Design the finger lever that locks a drone's folding arm. It lies on top of the joint and turns about an upright 8 mm bush, whose head sits 10 mm above the lever's underside. The bush is an eccentric: turned at assembly, it sets the lever up to 0.3 mm in or out, to take up the joint's play.

Datum: the bush's axis at that underside, x outward along the arm.
- A 5 mm steel peg on the moving half stands at x = 13, 4.75 mm high. The lever must draw it inward by the last 0.8 mm and hold it.
- A rib 9 mm wide runs from x = 8.5 to 39.5, its top 0.3 mm below. It has a 3 mm seat at x = 25.5 for the ball of a 5 x 6 mm plunger, which the lever carries.
- A 3 mm stop pin stands 11 mm from the axis, at 155° anticlockwise from x, 3.75 mm high.

Shut, the lever lies along x; it opens 60° clockwise. The peg pulls outward with 110 N, doubled on landing. It must not work open. 1,200 a year, outdoors.

The hook wipes on steel at every use, so I mill the lever from 7075-T6 and hard-anodise it.

A 5 mm deep notch underneath takes the peg. Its outer wall has a radius of 15.5 mm about the bush, the peg's outer side, for the last 6° of travel; there the pull runs through the axis and can't turn the lever. Toward the mouth the wall runs straight and so lies further out, which draws the peg in by about 1 mm.

Between notch and tip, solid metal holds the plunger's 4.97 mm press bore at x = 25.5. A tab at the tip hangs 3.2 mm down and stops against the rib's side, which lines the ball up with its seat. A heel, 13 mm from the axis, meets the stop pin at 60° open. It doesn't keep the hook from the wrong side, though: while the arm is folded the rib is away, and the lever can swing past shut. Turned back from there onto the raised arm, a notch open on both sides would catch the peg through its far side, and the tab would meet the rib 19° short of shut, where no ball holds the lever. So a wall 3 mm thick, from y = -7 to -4, closes the notch on the side away from its mouth; the peg stops the lever 47° short, plainly unhooked. Shut, the peg stands 1.5 mm clear of this wall, which leaves room for corners of 2 mm radius from a 4 mm cutter.

The lever reaches 39 mm from the bush's axis and is 14 mm wide for a finger, with its top edges chamfered.

The part in CadQuery (millimetres):

```python
"""Latch lever. It turns about z. The notch's outer wall wipes behind the peg and draws the joint shut by 1 mm.
The tab then stops against the rib, and a ball plunger snaps into the rib's seat and holds the lever, with or without load on the hook."""

from math import asin, cos, degrees, radians, sin, sqrt
import cadquery as cq

LEAD_IN = 0.5
PLUNGER_L = 6
PLUNGER_BORE = 4.97
RIB_W = 9
LATCH_X = -8.5
PEG_X = 4.5
PEG_D = 5
BUSH_D = 8
LEVER_L, LEVER_W, LEVER_H, HUB_R, NOTCH_FROM, NOTCH_H, HOOK_TO, TAB_L, TAB_DROP = 39, 14, 10, 8, 7, 5, 29.5, 4.5, 3.2
NOTCH_WALL, NOTCH_CORNER = 3, 2  # the wall shuts the notch's far side, so that a lever swung past shut can't hook the peg from there
HOOK_R, HOOK_DWELL = PEG_X - LATCH_X + PEG_D / 2, 6  # for the last degrees the hook is round about the lever's axis, so that no load opens it
DETENT_R = 25.5
LEVER_CHAMFER = 1
LATCH_LIMIT, STOP_R, STOP_ANGLE, HEEL_R, HEEL_SPAN = 60, 11, 155, 13, 12  # the lever's heel meets the stop pin
STOP_D = 3


def turned(point, angle):
    return (point[0] * cos(radians(angle)) - point[1] * sin(radians(angle)), point[0] * sin(radians(angle)) + point[1] * cos(radians(angle)))


heel = STOP_ANGLE + LATCH_LIMIT + degrees(asin(STOP_D / 2 / STOP_R))
arm = cq.Workplane("XY").box(LEVER_L, LEVER_W, LEVER_H, centered=(False, True, False))
heel_block = (
    cq.Workplane("XY")
    .polyline([(0, 0), turned((HEEL_R, 0), heel), turned((HEEL_R, 0), heel + HEEL_SPAN), (NOTCH_FROM, -LEVER_W / 2)])
    .close()
    .extrude(LEVER_H)
)
lever = (
    cq.Workplane("XY")
    .circle(HUB_R)
    .extrude(LEVER_H)
    .union(arm)
    .union(heel_block)
    .edges(cq.selectors.NearestToPointSelector((*turned((HUB_R, 0), heel), LEVER_H / 2)))
    .fillet(1.5)
)

wall_y = NOTCH_WALL - LEVER_W / 2
notch = (
    cq.Workplane("XY")
    .moveTo(NOTCH_FROM, wall_y)
    .lineTo(sqrt(HOOK_R**2 - wall_y**2), wall_y)
    .threePointArc((HOOK_R, 0), turned((HOOK_R, 0), HOOK_DWELL))
    .lineTo(*turned((HOOK_R, LEVER_W), HOOK_DWELL))
    .lineTo(NOTCH_FROM, LEVER_W)
    .close()
    .extrude(NOTCH_H)
    .edges("|Z")
    .edges("<Y")
    .fillet(NOTCH_CORNER)
)
tip = cq.Workplane("XY", origin=(HOOK_TO, 0, 0)).box(LEVER_L, 2 * LEVER_W, NOTCH_H, centered=(False, True, False))
tab = cq.Workplane("XY", origin=(LEVER_L - TAB_L, -LEVER_W / 2, -TAB_DROP)).box(
    TAB_L, (LEVER_W - RIB_W) / 2, TAB_DROP + NOTCH_H, centered=False
)
lever = lever.cut(notch).cut(tip).union(tab).faces(">Z").edges().chamfer(LEVER_CHAMFER)

top = cq.Workplane("XY", origin=(0, 0, LEVER_H))
detent = cq.Workplane("YX", origin=(DETENT_R, 0, 0))  # faces down, so that its holes go up
result = (
    lever.copyWorkplane(top)
    .cskHole(BUSH_D, BUSH_D + 2 * LEAD_IN, 90)
    .copyWorkplane(detent)
    .cskHole(PLUNGER_BORE, PLUNGER_BORE + 2 * 0.3, 90, PLUNGER_L)
    .copyWorkplane(detent)
    .hole(4.8, PLUNGER_L + 1)
)
```
